Half the frame of a hinged guard door: two halves, one above the other, are welded together at mid-height. This is the half whose lock is on the right when it stands upright and is seen from outside. 80 a year.

Datum: middle of the door at mid-height. The uprights' centre lines are at x = ±485, the cross tube's at z = 932.5. Hinges and lock armature have saddles for a round 30 mm tube; a hinge saddle needs it straight up to z = 715. A clear pane lies on the outside, with M6 screws into each upright at z = 250 and 800. The armature is screwed to the cross tube's inner side with two M5, at x = 337.5 and 407.5. With the door locked at top and bottom, someone may pull with 300 N at mid-height on the free upright, 1,865 mm long in all. It must not yield.

The saddles ask for a round 30 mm tube, so the half frame is a single length bent twice, with no corner joints to weld and grind. I take 304, because a guard is handled and wiped daily.

The pull sets the wall. Over 1,865 mm, 300 N in the middle bends the upright with 140 Nm. With a 3 mm wall the tube has 1,565 mm³, so the stress is 89 N/mm², well below yield. It bows by about 9 mm if the ends are taken as free to turn, and springs back.

The bends have a centre-line radius of 60 mm, twice the diameter, which a tube of this wall takes without folding. The uprights stay straight up to z = 872, past the hinge saddle and the upper pane screw.

Threads cut in 3 mm would be weak, so the holes are 9 and 7 mm for M6 and M5 rivet nuts, drilled through one wall only.

The model, in OpenSCAD:

```openscad
// Guard hoop.

$fn = 192;
eps = 0.01;

SIDES = [-1, 1];
RIVET_HOLE_5 = 7;
RIVET_HOLE_6 = 9;
FRAME_X = 1900;
COLUMN_W = 665;
POST_W = 220;
BAY_W = FRAME_X - COLUMN_W - POST_W / 2;
// guard locks from the middle of a bay, one on the sill and one under the header
LOCK_X = 365;
LOCK_PITCH = 70;
GUARD_W = 970;
GUARD_Z0 = 235;
GUARD_Z1 = 2100;
GUARD_TUBE = 30;
GUARD_BEND = 60;
GUARD_IN = 70;
GUARD_WALL = 3;
GUARD_HALF = (GUARD_Z1 - GUARD_Z0) / 2;
GUARD_SCREWS = [250, 800];  // above and below the middle

side = 1;
w = GUARD_W / 2;

// Round holes that run from each start along y, way is -1 or 1.
module drill(diameter, starts, way, depth) {
    for (start = starts)
        translate(start)
            rotate([-90 * way, 0, 0])
                cylinder(d = diameter, h = depth);
}

// A round bar along the hoop, its legs lengthened by extra at the open ends.
module bar(diameter, extra = 0) {
    straight = w - GUARD_BEND;
    rise = GUARD_HALF - GUARD_BEND;

    for (a = [0, 180])
        rotate([0, 0, a]) {
            translate([w, 0, -extra])
                cylinder(d = diameter, h = rise + extra + eps);
            translate([straight, 0, rise])
                rotate([90, 0, 0])
                    rotate_extrude(angle = 90)
                        translate([GUARD_BEND, 0])
                            circle(d = diameter);
        }
    translate([-straight - eps, 0, GUARD_HALF])
        rotate([0, 90, 0])
            cylinder(d = diameter, h = 2 * (straight + eps));
}

difference() {
    bar(GUARD_TUBE);
    bar(GUARD_TUBE - 2 * GUARD_WALL, extra = 1);

    drill(RIVET_HOLE_6, [for (s = SIDES, z = GUARD_SCREWS) [s * w, 0, z]], -1, GUARD_TUBE);
    drill(RIVET_HOLE_5,
          [for (s = SIDES) [side * (BAY_W / 2 + LOCK_X - GUARD_IN - w) + s * LOCK_PITCH / 2, 0, GUARD_HALF]],
          1, GUARD_TUBE);
}
```
